- Magnet core and housing of a spring-applied brake. Datum: front face z = 0, which lies on a 3.5 mm flange; shaft axis, z rearward.
- Inside: friction disc, z = 0 to 3.5; armature 56 mm across and 2.8 mm thick behind it, which moves back 0.2 mm.
- Shaft end: 10 mm across, at z = 6.3.
- Coil: ring 40.8 x 28.2 x 17 mm, put in from the front with its two leads attached.
- Three springs, 6 mm across, 59 N at 14.2 mm, radius 25 at -16°; guide pins 3 x 20 at 16°, ending at z = 15; M3 screws at 74°, to z = 12.6. All repeat every 120°.
- M4 x 40 screws on a 52 mm circle at 0°, 120° and 240°, with 0.5 mm washers behind; at least 7 mm must pass the flange.
- Plug: at 60°, z = 10, two M3 screws 24 mm apart across the axis.
- 5,000 a year.

One piece carries the flux and houses everything, so I turn it from low-carbon free-cutting steel and mill groove, pockets and channel. It is 60 mm across and 28.5 mm long, which leaves 7.5 mm of the long screws past the flange.

The pole face lies 6.5 mm deep: disc 3.5, armature 2.8, gap 0.2. A recess 18 mm wide and 2.5 mm deep in the inner pole keeps it off the shaft's end.

The coil groove runs from 28 to 41 mm. The 4.5 mm floor behind it offers π x 28 x 4.5 = 396 mm² to the flux, more than the inner pole's 361 mm² face.

Spring pockets are 14 mm deep, which sets the fitted length of 14.2 with the gap. Pin holes are reamed to 2.98 mm for a press fit.

A 6 mm channel in the outer pole lets the coil's leads slide down to their radial hole as the coil goes in.

CAD program (build123d, mm):

```python
"""Brake body."""

from math import cos, radians, sin
from build123d import *

LEAD_IN = 0.3
PITCH = {2.5: 0.45, 3: 0.5, 4: 0.7, 5: 0.8}
SMALL_D = 3
BRAKE_D, BRAKE_L, BRAKE_FLANGE_T = 60, 32, 3.5
BRAKE_SCREW_CIRCLE = 52
BRAKE_SCREW_CLEAR = 4.3
BRAKE_EDGE, BRAKE_END_EDGE = 0.3, 0.6
DISC_T = 3.5
END_ROOM_D, END_ROOM_DEPTH = 18, 2.5     # in the inner pole, for the shaft's end
ARMATURE_T = 2.8
BRAKE_GAP = 0.2
BRAKE_ROOM_D, INNER_POLE_D, OUTER_POLE_D, BRAKE_FLOOR = 57, 28, 41, 4.5
GUIDE_CIRCLE = 50
GUIDE_ANGLE = 16
GUIDE_L = 20
GUIDE_TIGHT = 2.98
GUIDE_OUT = 1.5
CLOSING_ANGLE = 74
CLOSING_THREAD_L = 7.5
POCKET_D, POCKET_DEPTH = 6.5, 14
BRAKE_BODY_L = BRAKE_L - BRAKE_FLANGE_T
POLE_FACE = DISC_T + ARMATURE_T + BRAKE_GAP
PLUG_ANGLE, PLUG_Z = 60, 10              # from the brake body's front face
PLUG_SCREWS_APART = 24
PLUG_THREAD_END = 22.2
BRAKE_LEAD_HOLE_D = 5
CHANNEL_W, CHANNEL_OUT = 6, 24.5         # in the outer pole: the coil's leads slide down it to their hole
UP = (Align.CENTER, Align.CENTER, Align.MIN)
DOWN = (Align.CENTER, Align.CENTER, Align.MAX)


def polar(angle, out, side=0):
    """The point that lies 'out' along a ray and 'side' to its left."""
    a = radians(angle)
    return out * cos(a) - side * sin(a), out * sin(a) + side * cos(a)


BRAKE_SCREWS = [polar(120 * k, BRAKE_SCREW_CIRCLE / 2) for k in range(3)]
GUIDES = [polar(120 * k + GUIDE_ANGLE, GUIDE_CIRCLE / 2) for k in range(3)]
SPRINGS = [polar(120 * k - GUIDE_ANGLE, GUIDE_CIRCLE / 2) for k in range(3)]
CLOSING_SCREWS = [polar(120 * k + CLOSING_ANGLE, GUIDE_CIRCLE / 2) for k in range(3)]


def outline(corners):
    """A face from corners (x, y) or (x, y, radius)."""
    with BuildSketch() as face:
        with BuildLine():
            FilletPolyline([c[:2] for c in corners], radius=[c[2] if len(c) > 2 else 0 for c in corners], close=True)
        make_face()
    return face.sketch


def turned(profile):
    """A solid of revolution about z from corners (r, z) or (r, z, radius)."""
    with BuildPart() as solid:
        with BuildSketch(Plane.XZ):
            add(outline(profile))
        revolve(axis=Axis.Z)
    return solid.part


def blind_hole(d, depth, drill, drill_depth):
    """A tapped or reamed hole from z = 0 downward, with the rest of its pilot drilling."""
    return turned([(0, 0), (d / 2, 0), (d / 2, -depth), (drill / 2, -depth), (drill / 2, -drill_depth), (0, -drill_depth - 0.3 * drill)])


def tapped_hole(d, depth):
    return blind_hole(d, depth, d - PITCH[d], depth + 2 * PITCH[d])


def countersink(d, size=LEAD_IN):
    """The lead-in of a hole that runs from z = 0 downward."""
    return turned([(0, 0), (d / 2 + size, 0), (d / 2, -size), (0, -size)])


def reamed_hole(d, depth):
    with BuildPart() as hole:
        add(blind_hole(d, depth, round(d - 0.2, 1), depth + 1))
        add(countersink(d))
    return hole.part


PLUG_PLANE = Plane((0, 0, PLUG_Z), x_dir=(*polar(PLUG_ANGLE - 90, 1), 0), z_dir=(*polar(PLUG_ANGLE, 1), 0))
PLUG_SCREWS = [(s * PLUG_SCREWS_APART / 2, 0) for s in (-1, 1)]
GUIDE_DEPTH = GUIDE_L - GUIDE_OUT - BRAKE_FLANGE_T - POLE_FACE
CHANNEL_END = PLUG_Z + CHANNEL_W / 2
CHANNEL = [polar(PLUG_ANGLE, (out - CHANNEL_W) / 2) for out in (OUTER_POLE_D, 2 * CHANNEL_OUT)]

r, room = BRAKE_D / 2, BRAKE_ROOM_D / 2
with BuildPart() as body:
    add(turned([(0, POLE_FACE), (room, POLE_FACE), (room, BRAKE_EDGE), (room + BRAKE_EDGE, 0), (r, 0),
                (r, BRAKE_BODY_L - BRAKE_END_EDGE), (r - BRAKE_END_EDGE, BRAKE_BODY_L), (0, BRAKE_BODY_L)]))
    with Locations((0, 0, POLE_FACE)):
        Cylinder(END_ROOM_D / 2, END_ROOM_DEPTH, align=UP, mode=Mode.SUBTRACT)
    with BuildSketch(Plane.XY.offset(POLE_FACE)):   # groove for the coil
        Circle(OUTER_POLE_D / 2)
        Circle(INNER_POLE_D / 2, mode=Mode.SUBTRACT)
    extrude(amount=BRAKE_BODY_L - BRAKE_FLOOR - POLE_FACE, mode=Mode.SUBTRACT)
    mouth = OUTER_POLE_D / 2
    add(turned([(mouth, POLE_FACE), (mouth + LEAD_IN, POLE_FACE), (mouth, POLE_FACE + LEAD_IN)]), mode=Mode.SUBTRACT)
    with BuildSketch(Plane.XY.offset(POLE_FACE)):   # channel for its leads
        SlotArc(Edge.make_line(*CHANNEL), CHANNEL_W)
    extrude(amount=CHANNEL_END - POLE_FACE, mode=Mode.SUBTRACT)
    with Locations(*BRAKE_SCREWS):
        Cylinder(BRAKE_SCREW_CLEAR / 2, BRAKE_BODY_L, align=UP, mode=Mode.SUBTRACT)
    with Locations(*[(*p, POLE_FACE) for p in SPRINGS]):
        Cylinder(POCKET_D / 2, POCKET_DEPTH, align=UP, mode=Mode.SUBTRACT)
    with Locations(*[Location((*p, POLE_FACE), (180, 0, 0)) for p in GUIDES]):
        add(reamed_hole(GUIDE_TIGHT, GUIDE_DEPTH), mode=Mode.SUBTRACT)
    with Locations(*[Location((*p, POLE_FACE), (180, 0, 0)) for p in CLOSING_SCREWS]):
        add(tapped_hole(SMALL_D, CLOSING_THREAD_L), mode=Mode.SUBTRACT)
    with Locations(PLUG_PLANE.location * Pos(0, 0, r)):
        Cylinder(BRAKE_LEAD_HOLE_D / 2, r - CHANNEL_OUT + CHANNEL_W / 2, align=DOWN, mode=Mode.SUBTRACT)
        with Locations(*PLUG_SCREWS):
            add(tapped_hole(SMALL_D, r - PLUG_THREAD_END), mode=Mode.SUBTRACT)

result = body.part
```
